- Carries the printed name of a warehouse robot on the front of its cover, low down.
- Print area: 180 × 40 mm, dark on a light ground.
- Mounting face: flat green ABS, formed sheet 3.2 mm thick, with at least 500 mm of clear width and 120 mm of clear height around the plate.
- No holes in the cover, and nothing that stands out more than 2 mm, since cases and trolleys brush past.
- Indoors, 5 to 40 °C.
- 400 a year; names may change from batch to batch.

The face is flat and nothing loads the plate, so a plain piece of sheet is enough. I take white ABS, the same plastic as the cover, so both grow alike with heat and the adhesive between them is not sheared. At 1 mm thick it stays within the 2 mm allowed.

The plate is cut from sheet on a CNC router, which needs no die and so suits names that change with the batch. It is not laser-cut: ABS melts at the edge under a laser, and its fumes contain hydrogen cyanide. The outline is 198 × 62 mm: the print area with 9 mm to spare at each end and 11 mm above and below. The corners are rounded 5 mm, because a passing trolley would catch a sharp one first and start to peel the plate.

The part in build123d (millimetres):

```python
"""Name plate."""

from build123d import *

NAME_PLATE = (198, 62)
FILM = 1
PLATE_CORNER = 5
size = NAME_PLATE
radius = PLATE_CORNER

with BuildPart() as part:
    with BuildSketch():
        RectangleRounded(*size, radius)
    extrude(amount=FILM)

result = part.part
```
